- Purpose: the fixed upright axle on which a 4 m lifting arm swings by hand, without end.
- Datum: the top face of a steel plate, 50 mm thick with a 55 mm bore, which holds the axle.
- Lower bearing: tapered, 45 x 68 x 15 mm, its underside 18 mm above the datum. A spacer ring fills the 13 mm under it and needs a shoulder.
- Upper bearing: tapered, 35 x 62 x 18 mm, its top 95 mm above the datum. The bearings' play is set from above.
- A seal cap surrounds the axle up to 135 mm.
- An 8 mm air hose comes up through the middle to a rotary union with an M20 x 1.5 stem.
- Load: 1.0 kN m of bending at the plate and 1.2 kN down.
- Greased and sealed; no heat from welding is wanted near the seats.
- Yearly need: 300.

Bending peaks just above the plate. I make the root 46 mm there, 1 mm more than the lower bearing's seat. With an 18.5 mm bore for the hose its section is 9,300 mm³, so 1.0 kN m gives 107 MPa. The 2.5 mm fillet may see about twice that, in every swing, so I use quenched and tempered 42CrMo4.

That steel doesn't take welding well, so the 50 mm tail is ground to 55.06 mm and pressed in. A 64 x 5 mm collar sets the height and is the spacer's shoulder.

The bearing seats are ground 0.015 mm under size, so that the inner rings slide when the play is set. Between them the axle tapers from 45 to 35 mm, with no sharp step. From the upper bearing to the top it is threaded M35 x 1.5, for the setting nut and the cap that locks it. The bore is also the core size for M20 x 1.5, so the union's thread is simply tapped into its top 16 mm.

The part in build123d (millimetres):

```python
"""Spindle. Hollow, for the supply hose; z = 0 lies on the top plate."""

from collections import namedtuple
from build123d import *

Thread = namedtuple("Thread", "d pitch")
Ring = namedtuple("Ring", "bore d width")
LEAD_IN = 0.5
SPINDLE_PRESS = 0.06
SLIDING = 0.015  # of a journal in its bearings, so that a nut can set them
M20_FINE = Thread(20, 1.5)
M35_FINE = Thread(35, 1.5)
COLUMN_TOP = 1875
TOP_PLATE = Ring(55, 140, 50)
HEAD_BOTTOM = 1883
HEAD_TOP = 1990
LOWER_BEARING = Ring(45, 68, 15)
HEAD_BEARING = Ring(35, 62, 18)
HEAD_SEATS = (25, 38)
LOWER_CONE_Z = HEAD_BOTTOM + HEAD_SEATS[0] - LOWER_BEARING.width
HEAD_NUT_Z = HEAD_TOP - HEAD_SEATS[1] + HEAD_BEARING.width
SPINDLE_TOP, SPINDLE_COLLAR, SPINDLE_TAPPED = 2010, (64, 5), 16
SPINDLE_ROOT, SPINDLE_FILLET, SPINDLE_TAPER = 46, 2.5, (1912, 1942)
RELIEF = 4  # width of a thread's run-out


def half_section(*corners):
    """Half of a round piece about Z, from its corners as diameter and height; a third number chamfers the corner."""
    with BuildSketch(Plane.XZ) as section:
        with BuildLine():
            Polyline(*[(corner[0] / 2, corner[1]) for corner in corners], close=True)
        make_face()
        for d, z, size in (corner for corner in corners if len(corner) == 3):
            chamfer(section.vertices().sort_by_distance((d / 2, z, 0))[0], size)
    return section.sketch


tail, bore, lower, upper = TOP_PLATE.bore + SPINDLE_PRESS, M20_FINE.d - M20_FINE.pitch, LOWER_BEARING.bore - SLIDING, HEAD_BEARING.bore - SLIDING
cone, wide, narrow, relief, top = (z - COLUMN_TOP for z in (LOWER_CONE_Z, *SPINDLE_TAPER, HEAD_NUT_Z - RELIEF, SPINDLE_TOP))
neck = M35_FINE.d - 1.6 * M35_FINE.pitch
with BuildPart() as part:
    revolve(half_section(
        (bore, -TOP_PLATE.width), (tail, -TOP_PLATE.width, 1), (tail, 0), (SPINDLE_COLLAR[0], 0), (*SPINDLE_COLLAR, LEAD_IN), (SPINDLE_ROOT, SPINDLE_COLLAR[1]),
        (SPINDLE_ROOT, cone - RELIEF), (lower, cone - 1), (lower, wide), (upper, narrow), (upper, relief), (neck, relief), (neck, relief + RELIEF),
        (M35_FINE.d, relief + RELIEF), (M35_FINE.d, top, M35_FINE.pitch), (M20_FINE.d, top), (M20_FINE.d, top - SPINDLE_TAPPED), (bore, top - SPINDLE_TAPPED)), Axis.Z)
    fillet(part.edges().filter_by(GeomType.CIRCLE).filter_by_position(Axis.Z, SPINDLE_COLLAR[1] - 0.1, SPINDLE_COLLAR[1] + 0.1).sort_by(SortBy.RADIUS)[0], SPINDLE_FILLET)

result = part.part
```
